A pair of these links, 200,000 a year, keeps a toy arm's claw upright by joining a lever at the wrist to an equal lever at the elbow, 139.7 mm away. With the wrist pivot as datum and x toward the elbow, the link turns on a 3.9 mm peg at (0, 0) and on a 5.1 mm journal at (139.7, 0), whose pin has a 5.0 mm barb that must pass through the link; two rods tie it to its twin with snap pegs at (44.45, 6.35) and (95.25, 6.35), made, like the wrist's barbed peg, for 4.2 mm holes with a recess 5.4 mm wide and 1 mm deep at both ends, through 6.15 mm. At the elbow it runs in a 6.45 mm gap between the lever and the pin's cap, and must end within 20 mm beyond the pivot. A forced stop pulls with about 30 N; the buyer wants it see-through.

Equal levers only keep the claw upright if the pivots are exactly as far apart as the forearm's, so the 139.7 mm matters most. Polycarbonate shrinks little and evenly, is clear, and survives a forced stop.

The wrist hole is 4.2 mm for the 3.9 mm peg. The elbow hole is opened to 5.4 mm, so that the barb passes and the 5.1 mm journal turns freely.

The outline widens to 17 mm or more on either side of a waist of about 10.6 mm, where its middle lies 6.9 mm above the line of pull. There 30 N bends it with 207 N mm. Rims 1.6 mm wide and a 1.8 mm web hold the stress to about 3 MPa. Ribs join the rod holes to each other and to the rims. Two spare holes sit near the elbow.

Injection moulded at 6.15 mm thick, it opens straight at mid-thickness. The gate is in the broad end.

The pockets are 2.2 mm deep. Between eight-sided bosses and a full 1.6 mm rim they would narrow to slots of 0.3 to 0.6 mm round the wrist hole's boss, and to 0.1 mm between the lower rim and the boss of the spare hole at (133.35, -6.35): too thin for the mould's steel. So the bosses are round, 7.8 mm wide, and the rim gives way to a slot 1 mm wide, which leaves rims of 1.1 to 1.2 mm at the wrist and about 0.9 mm at the spare hole. At the wrist the web beside the hole, 8 mm by 1.8 mm, would take the 30 N alone at about 2 MPa. The pockets' walls have 1° of draft and open toward both faces, as straight ones would drag on the cores.

The part in CadQuery (millimetres):

```python
"""Front link."""

from math import cos, radians, sin, tan
import cadquery as cq

P = 12.7
LAYER = 6.35
PLAY = 0.2  # a beam is this much thinner than its layer, so that neighbours turn freely
T = LAYER - PLAY
HALF = 6.1  # from a hole to the beam's edge
HOLE = 4.2
SEAT, SEAT_DEPTH = 5.4, 1.0  # counterbore for a pin's flange or barb
BOSS, RIB = 7.8, 1.2
BOSS_SLOT = 1.0  # between a boss and the rim, so that the mould's steel isn't too thin there
DRAFT = 1
JOURNAL_HOLE = 5.4
FOREARM = 11
LINK_RIM = 1.6
LINK_WEB = 1.8
FRONT_LINK_TOP = [(-1.5, 5.9), (53.5, 15.4), (56.5, 12.2), (82, 12.6), (86, 16.6), (141.5, 8.3)]
FRONT_LINK_BOTTOM = [(0.6, -6.1), (53, -1.8), (56.5, 1.6), (82, 0.6), (85, -3.3), (133, -12.4), (139, -11.2), (145.7, -6)]
FRONT_LINK_NOSE, FRONT_LINK_BOW = 8.5, 2.0
FRONT_LINK_TIES = [(3.5, 0.5), (7.5, 0.5)]


def polar(start, length, angle):
    return (start[0] + length * cos(radians(angle)), start[1] + length * sin(radians(angle)))


def bowed(a, b, bow):
    return ((a[0] + b[0]) / 2, (a[1] + b[1]) / 2 + bow)


def past(a, b):
    """The point as far past b as a is before it."""
    return (2 * b[0] - a[0], 2 * b[1] - a[1])


def round_from(a, middle, b, run):
    """The point a run counterclockwise from b, on the circle through three points."""
    arc = cq.Edge.makeThreePointArc(cq.Vector(*a), cq.Vector(*middle), cq.Vector(*b))
    centre = arc.arcCenter()
    way = cq.Vector(*b) - centre
    turn = run / way.Length
    return (centre.x + way.x * cos(turn) - way.y * sin(turn), centre.y + way.x * sin(turn) + way.y * cos(turn))


length, top, bottom = FOREARM * P, FRONT_LINK_TOP, FRONT_LINK_BOTTOM
left_nose, right_nose = (-HALF, 0), (length + FRONT_LINK_NOSE, 0)
left_bow = bowed(top[0], top[1], FRONT_LINK_BOW)
right_bow = bowed(top[4], top[5], FRONT_LINK_BOW)
bottom_bow = bowed(bottom[0], bottom[1], FRONT_LINK_BOW / 2)

ties = [(x * P, y * P) for x, y in FRONT_LINK_TIES]
holes = [(0, 0), *ties, (length - P, 0), (length - P / 2, -P / 2), (length, 0)]
ribs = [((0, 0), ties[0]), ties, (ties[1], top[4]), (ties[1], bottom[4]), (ties[0], top[1]), (ties[0], bottom[1]),
        (ties[1], polar(ties[1], 2 * P, -45)), *[(ties[0], polar(ties[0], P, a)) for a in (135, -135)],
        *[[polar((length - u * P, 0), k * P, 55) for k in (-1.5, 1.5)] for u in (2.2, 1.4)],
        ((length - 2.2 * P, 0), (length - 1.6 * P, -0.3 * P))]

# The upper half of the blank, drafted from the parting plane. Its pieces overlap, so that the inward corners stay sharp.
upper_left = (
    cq.Workplane("XY")
    .moveTo(*round_from(top[1], left_bow, top[0], 0.4))
    .threePointArc(left_bow, top[1])
    .lineTo(*past(top[1], top[2]))
    .lineTo(bottom[1][0], 0)
    .lineTo(0, 0)
    .close()
    .extrude(T / 2, taper=DRAFT)
)
lower_left = (
    cq.Workplane("XY")
    .moveTo(*round_from(bottom[0], left_nose, top[0], -3))
    .threePointArc(left_nose, bottom[0])
    .threePointArc(bottom_bow, bottom[1])
    .lineTo(*past(bottom[1], bottom[2]))
    .close()
    .extrude(T / 2, taper=DRAFT)
)
neck = (
    cq.Workplane("XY")
    .moveTo(*past(top[3], top[2]))
    .lineTo(*past(bottom[3], bottom[2]))
    .lineTo(*past(bottom[2], bottom[3]))
    .lineTo(*past(top[2], top[3]))
    .close()
    .extrude(T / 2, taper=DRAFT)
)
upper_right = (
    cq.Workplane("XY")
    .moveTo(*top[4])
    .threePointArc(right_bow, round_from(top[4], right_bow, top[5], -0.6))
    .lineTo(length, 0)
    .lineTo(top[4][0], 0)
    .lineTo(*past(top[4], top[3]))
    .close()
    .extrude(T / 2, taper=DRAFT)
)
lower_right = (
    cq.Workplane("XY")
    .moveTo(*past(bottom[4], bottom[3]))
    .lineTo(*bottom[4])
    .lineTo(*bottom[5])
    .lineTo(*bottom[6])
    .lineTo(*bottom[7])
    .threePointArc(right_nose, round_from(bottom[7], right_nose, top[5], 3))
    .close()
    .extrude(T / 2, taper=DRAFT)
)
half = upper_left.union(lower_left).union(neck).union(upper_right).union(lower_right)

# What lies within the rim. The pockets widen from the web outward.
depth = T / 2
lean = depth * tan(radians(DRAFT))
pockets = (
    cq.Workplane("XY", origin=(0, 0, -LINK_WEB / 2 - depth))
    .moveTo(*top[0])
    .threePointArc(left_nose, bottom[0])
    .threePointArc(bottom_bow, bottom[1])
    .lineTo(*bottom[2])
    .lineTo(*bottom[3])
    .lineTo(*bottom[4])
    .lineTo(*bottom[5])
    .lineTo(*bottom[6])
    .lineTo(*bottom[7])
    .threePointArc(right_nose, top[5])
    .threePointArc(right_bow, top[4])
    .lineTo(*top[3])
    .lineTo(*top[2])
    .lineTo(*top[1])
    .threePointArc(left_bow, top[0])
    .close()
    .offset2D(lean - LINK_RIM)
    .extrude(depth, taper=DRAFT)
    .mirror("XY")
)

# The rim gives way to the slot round a boss.
for x, y in holes:
    slot = BOSS / 2 + BOSS_SLOT
    pockets = pockets.union(cq.Solid.makeCone(slot, slot + lean, depth, cq.Vector(x, y, LINK_WEB / 2)))
for x, y in holes:
    pockets = pockets.cut(cq.Solid.makeCone(BOSS / 2, BOSS / 2 - lean, depth, cq.Vector(x, y, LINK_WEB / 2)))

# Ribs from point to point
for a, b in ribs:
    way = cq.Vector(*b) - cq.Vector(*a)
    middle = ((a[0] + b[0]) / 2, (a[1] + b[1]) / 2, LINK_WEB / 2)
    rib = (
        cq.Workplane(cq.Plane(origin=middle, xDir=way.toTuple(), normal=(0, 0, 1)))
        .rect(way.Length, RIB)
        .extrude(depth, taper=DRAFT)
    )
    pockets = pockets.cut(rib)

cells = [cell for cell in pockets.solids().vals() if cq.Workplane(obj=cell).faces("<Z").val().Area() > 5]
half = half.cut(cq.Compound.makeCompound(cells))
link = half.union(half.mirror("XY"))

# Pin holes, with a seat on both faces
pins = cq.Workplane("XY").pushPoints(holes[:-1]).circle(HOLE / 2).extrude(T, both=True)
seats = (
    cq.Workplane("XY", origin=(0, 0, T / 2 - SEAT_DEPTH))
    .pushPoints(holes[:-1])
    .circle(SEAT / 2)
    .extrude(2 * SEAT_DEPTH)
)

# The last hole is opened for a pivot pin's journal.
journal = cq.Workplane("XY").center(length, 0).circle(JOURNAL_HOLE / 2).extrude(T, both=True)

result = link.cut(pins).cut(seats).cut(seats.mirror("XY")).cut(journal)
```
